A mower's fuel tank hangs on the front wall of its electrics box, and the two must not touch. Four of these supports carry it.

- The tank is 1.5 mm stainless sheet. Its wall must not be pierced.
- The box wall is 2 mm steel, parallel to the tank's back, with a 7 mm hole at each support.
- An air gap of 8 mm separates them.
- Fitters remove the tank from inside the box, with M6 × 10 screws on 1.6 mm washers.
- Full, the tank weighs about 10 kg; the machine shakes and works on steep banks.
- Fuel, rain and wet grass reach the part.

To weld to the tank without a weak or rusting joint, the foot is stainless 304 as well. It is a plain round, turned from bar, 18 mm across and 8 mm long, so its length is the air gap.

An M6 thread runs through it. The screw passes the washer and the box wall and enters 10 − 1.6 − 2 = 6.4 mm, a little more than its own diameter. Its tip stops 1.6 mm short of the tank, whose wall stays whole.

The 18 mm face covers the 7 mm hole in the box with 5 mm to spare all round, and spreads the clamp on thin sheet. The outer edges have 0.5 mm chamfers.

The model, in CadQuery:

```python
"""Tank foot."""

import cadquery as cq

TANK_GAP = 8

result = (
    cq.Workplane("XY")
    .circle(18 / 2)
    .extrude(TANK_GAP)
    .edges("%CIRCLE")
    .chamfer(0.5)
    .faces(">Z")
    .workplane()
    .hole(6)  # tapped M6
)
```
